On a slope mower, the hood and the front foot of the protective hoop are wider than the chassis. This part holds up their right-hand corner. Origin: ground midway between the axles; x forward, y to the right, z up, in mm.

1. The chassis side plate's outer face is at y = 335, with two 11 mm holes at x = 219, z = 556 and x = 312, z = 510.
2. The hood's 2 mm sheet and the hoop's foot lie on top of the part, in a plane that falls 22 degrees toward the rear. Two M8 bolts pass through all three at y = 396: one at x = 620, z = 747, the other at x = 548, z = 718.
3. If the machine rolls over, the hoop's leg pushes with about 600 N down and 1200 N forward at x = 583, y = 430, z = 738.
4. The front tyre is 540 in diameter, centred at x = 660, z = 270, and starts at y = 440.
5. It must come off for repair. 40 a year.

The job is to get from an upright wall to a sloping seat further out and higher up. One strip of plate does that with two bends: a flat against the side plate, a web that flares outward and forward, and a seat tilted to the hood's 22 degrees. Laser and press brake make it without welding.

I choose 5 mm S355. The hoop's push makes about 440 N m about the two chassis bolts. They are 104 mm apart, so each takes some 4.2 kN in shear, within reach of M10.

The web is broad at the chassis, where the moment is greatest, and its lower edge stays about 70 mm clear of the tyre. The seat lies 2 mm under the hood's plane, the thickness of its sheet, and has two 9 mm holes.

The part in CadQuery (millimetres):

```python
"""Arm right. Origin as in the brief, but y points left here, so the part lies at negative y."""

import math
import cadquery as cq

Y = cq.Vector(0, 1, 0)
THIN = 2
SHEET = 4
PLATE = 5
CLEAR = {3: 3.2, 5: 5.5, 6: 6.6, 8: 9, 10: 11, 12: 13.5}
SIDE = 335
ARM_BOLTS = ((219, 556), (312, 510))
CREST = (800, 820)
PAD_SLOPE = 22
PAD = cq.Plane(
    origin=(CREST[0], 0, CREST[1]),
    xDir=(-math.cos(math.radians(PAD_SLOPE)), 0, -math.sin(math.radians(PAD_SLOPE))),
    normal=(-math.sin(math.radians(PAD_SLOPE)), 0, math.cos(math.radians(PAD_SLOPE))),
)
FOOT_BOLTS = ((194, 396), (272, 396))  # down the pad, across


def side_of(points, s):
    return [(x, s * y, z) for x, y, z in points]


def pad(down, y, high=0):
    return PAD.toWorldCoords((down, -y, high)).toTuple()


def rounded(points, radius, sharp=(), wider=None):
    """A flat face through the points with its corners rounded, but for those numbered in sharp; wider gives some of them a radius of their own."""
    points, edges, ends = [cq.Vector(p) for p in points], [], []
    for k, p in enumerate(points):
        a, b = points[k - 1] - p, points[(k + 1) % len(points)] - p
        half = a.getAngle(b) / 2
        if k in sharp or half > 1.55:
            ends.append((p, p))
            continue
        back = min((wider or {}).get(k, radius) / math.tan(half), 0.45 * a.Length, 0.45 * b.Length)
        a, b, r = a.normalized(), b.normalized(), back * math.tan(half)
        ends.append((p + a * back, p + b * back))
        middle = p + (a + b).normalized() * (r / math.sin(half) - r)
        edges.append(cq.Edge.makeThreePointArc(ends[-1][0], middle, ends[-1][1]))
    edges += [cq.Edge.makeLine(ends[k - 1][1], ends[k][0]) for k in range(len(points))]
    return cq.Face.makeFromWires(cq.Wire.assembleEdges(edges))


def bend_radius(t):
    """Inside a bend: thin sheet is S235 and takes one thickness, plate is S355 and takes half as much again."""
    return t if t < SHEET else 1.5 * t


def fold(t, outward, *facets, corner=4, wider=None):
    """Sheet metal t thick behind the facets, which are corners on one face of the sheet. Each facet hangs by a bend on an earlier one with which it shares an edge, and is flattened onto that edge and its next corner."""
    normal_of = lambda ring: sum((a.cross(b) for a, b in zip(ring, ring[1:] + ring[:1])), cq.Vector()).normalized()
    edges_of = lambda ring: list(zip(ring, ring[1:] + ring[:1]))
    rings, spot, bends = [list(facets[0])], {p: cq.Vector(p) for p in facets[0]}, []
    if normal_of([spot[p] for p in rings[0]]).dot(outward) < 0:
        rings[0].reverse()
    for facet in map(list, facets[1:]):
        parent, a, b = next((k, a, b) for k, ring in enumerate(rings) for a, b in edges_of(ring) if a in facet and b in facet)
        n = (spot[b] - spot[a]).cross(cq.Vector(next(p for p in facet if p not in (a, b))) - spot[a]).normalized()
        spot.update({p: cq.Vector(p) - n * (cq.Vector(p) - spot[a]).dot(n) for p in facet if p not in spot})
        rings.append(facet if (b, a) in edges_of(facet) else facet[::-1])
        bends.append((parent, len(rings) - 1, a, b))
    normals, moved, solids = [normal_of([spot[p] for p in ring]) for ring in rings], {}, []
    for i, j, a, b in bends:
        along = (spot[b] - spot[a]).normalized()
        into, onward, angle = normals[i].cross(along), along.cross(normals[j]), normals[i].getAngle(normals[j])
        outside = onward.dot(normals[i]) < 0
        radius = bend_radius(t) + t * outside
        back = radius * math.tan(angle / 2)
        relief = lambda p: 3 * t * (sum(p in bend[2:] for bend in bends) > 1)  # where two bends meet
        ends = {a: spot[a] + along * relief(a), b: spot[b] - along * relief(b)}
        for p, q in ((a, b), (b, a)):
            moved[i, p, q], moved[j, p, q] = ends[p] + into * back, ends[p] + onward * back
        u, v = moved[i, a, b], moved[i, b, a]
        section = cq.Face.makeFromWires(cq.Wire.makePolygon([u, v, v - normals[i] * t, u - normals[i] * t], close=True))
        centre = u + normals[i] * (-radius if outside else radius)
        solids.append(cq.Solid.revolve(section, math.degrees(angle), centre, centre + normals[i].cross(normals[j]).normalized()))
    for i, ring in enumerate(rings):
        points, sharp, radii = [], [], {}
        for k, p in enumerate(ring):
            radii[len(points)] = (wider or {}).get(p, corner)
            at_bends = [moved[i, p, q] for q in (ring[k - 1], ring[(k + 1) % len(ring)]) if (i, p, q) in moved]
            sharp += range(len(points), len(points) + len(at_bends))
            points += at_bends or [spot[p]]
        solids.append(cq.Solid.extrudeLinear(rounded(points, corner, sharp, radii), normals[i] * -t))
    return solids[0].fuse(*solids[1:], tol=1e-5).clean()


def pierce(plane, points, d, reach=12):
    """Pins d across through the wall at each point of the plane."""
    return cq.Workplane(plane).pushPoints(points).circle(d / 2).extrude(reach, both=True)


def make_arm(s):
    out = SIDE + PLATE
    knee, tip = [pad(600, out, -THIN), (372, out, 507)], pad(224, 468, -THIN)
    heel = (cq.Vector(tip) + (cq.Vector(knee[0]) - cq.Vector(tip)) * 0.3).toTuple()
    arm = fold(
        PLATE,
        Y * s,
        side_of(knee + [(338, out, 472), (168, out, 552)], s),
        side_of([knee[1], knee[0], heel, tip, (640, 466, 686), (620, 450, 655), (525, 400, 568)], s),
        side_of([heel, tip, pad(178, 410, -THIN), pad(178, 376, -THIN), pad(310, 376, -THIN)], s),
        corner=6,
    )
    return (
        cq.Workplane(obj=arm)
        .cut(pierce(cq.Plane.named("XZ", (0, s * out, 0)), ARM_BOLTS, CLEAR[10]))
        .cut(pierce(PAD, [(down, -s * y) for down, y in FOOT_BOLTS], CLEAR[8]))
    )


result = make_arm(-1)
```
